- Keeps a small ball bearing at its distance from a side plate, or in one place from the next bearing, on a robot's joint shaft, and passes the clamping force of the shaft's end screw.
- Shaft: 7.99 mm, with chamfered ends.
- Gap from the bearing's inner ring to the plate's face or the next inner ring: 3.3 mm.
- Inner ring: its flat face runs from 8.2 to 9.05 mm diameter. The shield just outside it must not be touched.
- Clamping force: 2 kN from an M5 screw at 2 N m.
- It doesn't turn against its neighbours. Dry room, cardboard dust.
- Five in each robot, 5,000 a year.

The end face is the tight spot. It may press only on the inner ring, so it is 9.0 mm across. From 8.2 to 9.0 mm that leaves 10.8 mm², and 2 kN gives 185 MPa. Stainless 303 carries this without a coating that could be crushed and let the clamp go slack.

Between the ends the sleeve is 9.6 mm across, which gives a wall of 0.78 mm instead of 0.48. A 0.3 mm chamfer brings both ends down to 9.0, so it can go on either way round.

The bore is 8.05 mm, a free slide on the shaft. Its edges stay square, because a chamfer there would eat into the small contact face, and the shaft already has a lead-in. At 5,000 a year it is turned and parted off from bar to 3.3 mm.

The model, in FreeCAD:

```python
"""Short sleeve."""

import FreeCAD as App
import Part
from FreeCAD import Vector

PIVOT_BEARING = (8, 12, 3.5, 13.6, 0.8)  # MF128ZZ
UPPER_IN, FORE_IN = 25, 19  # half the room between the plates
SLEEVE_D = 9.6
SLEEVE_FACE, SLEEVE_BORE = 9, 8.05  # the ends of the shafts' sleeves: 10.8 mm2 on each inner ring, 185 MPa under the end screws' 2 kN
PIVOT_BODY = PIVOT_BEARING[2] - PIVOT_BEARING[4]
SLEEVE_SHORT = UPPER_IN - FORE_IN - PIVOT_BODY
length = SLEEVE_SHORT

tube = Part.makeCylinder(SLEEVE_D / 2, length)
rims = [e for e in tube.Edges if isinstance(e.Curve, Part.Circle)]
tube = tube.makeChamfer((SLEEVE_D - SLEEVE_FACE) / 2, rims)
tube = tube.cut(Part.makeCylinder(SLEEVE_BORE / 2, length + 2, Vector(0, 0, -1)))

result = tube
Part.show(result)
```
